In a telescopic sprue picker, a middle stage slides on the carriage while the arm slides on the stage. This part is the stage's backbone.

Heights are from its lower end, sideways sizes from its centre line.
- Size 15 rails, 15 mm wide, lie on front and rear, their seats 20 mm apart. Their M3 screws are on the centre line at 13 mm and every 60 mm above, ten a side.
- End plates at 0 and 566 mm, each with two M5 screws at ±13 mm.
- A spring-driven lock pin of 8 mm comes from one side, mid-way between the rails. Its tip stands at 19.5 mm withdrawn and 11.5 mm home. It must find a hold at 69 mm and every 30 mm above, eleven in all, and carry 135 N.
- A belt runs 21.8 mm from the centre line on the other side. The dog that ties it to the arm reaches in between belt and stage, to 19.2 mm from the centre line, and runs along the stage.
- Bending: 40 N m sideways with the arm level, 60 N m front to rear when a sprue sticks.

Long, straight and the same all the way: that is an extrusion, here 6063-T6, sawn to 566 mm, drilled and anodised.

The section is 20 x 36 mm. The 20 mm comes from the rail seats. At 36 mm wide, each side stands 18 mm out, 1.5 mm short of the withdrawn lock pin, 3.8 mm short of the belt and 1.2 mm short of the belt's dog.

A hollow of 10 x 16 mm saves weight in the middle. It leaves 5 mm walls under the rails, enough for ten turns of M3 thread, and solid sides 10 mm thick. The sides take the M5 end threads, 15 mm deep, and the lock holes.

Those holes are 9.5 mm wide, so the pin can drop in while the stage creeps. They are 7.5 mm deep; the pin enters 6.5 mm and doesn't bottom.

Strength is not the limit. Without counting the rails, and with the screw and lock holes taken off the section, 60 N m front to rear gives 29 MPa, and 40 N m sideways gives 14 MPa.

The part in CadQuery (millimetres):

```python
"""Stage beam. The origin is on the centre line of the front rail seat, 113 mm above the lower end; z points up."""

import cadquery as cq

LOCK_AT, LOCK_PITCH, LOCK_HOLES = (10, 40, -44), 30, 11
BEAM_T = 20
BEAM_W = 36
BEAM_Z = (-113, 453)
END_SCREW_Y = 13
RAIL_HOLES = range(-100, 441, 60)

z0, z1 = BEAM_Z


def bar(width, depth, r):
    """A bar with rounded corners along the full length of the beam."""
    return (
        cq.Workplane("XY", origin=(BEAM_T / 2, 0, z0))
        .box(width, depth, z1 - z0, centered=(True, True, False))
        .edges("|Z")
        .fillet(r)
    )


# The extrusion
beam = bar(BEAM_T, BEAM_W, 1).cut(bar(BEAM_T - 10, 16, 2))

# M3 rail holes, through the front and back walls
rail_holes = (
    cq.Workplane("YZ")
    .pushPoints([(0, z) for z in RAIL_HOLES])
    .circle(3 / 2)
    .extrude(BEAM_T)
)

# M5 end screws, 15 deep, with the core drilled on to 17
end_screw = (
    cq.Workplane("XZ")
    .polyline([(0, 0), (2.5, 0), (2.5, 15), (2.1, 15), (2.1, 17), (0, 17 + 0.3 * 4.2)])
    .close()
    .revolve(360, (0, 0, 0), (0, 1, 0))
)

# Counterbores for the locks
lock_holes = (
    cq.Workplane("XZ", origin=(0, BEAM_W / 2, 0))
    .pushPoints([(LOCK_AT[0], LOCK_AT[2] + k * LOCK_PITCH) for k in range(LOCK_HOLES)])
    .circle(9.5 / 2)
    .extrude(7.5)
)

beam = beam.cut(rail_holes).cut(lock_holes)
for y in (-END_SCREW_Y, END_SCREW_Y):
    beam = beam.cut(end_screw.translate((BEAM_T / 2, y, z0)))
    beam = beam.cut(end_screw.mirror("XY").translate((BEAM_T / 2, y, z1)))

result = beam
```
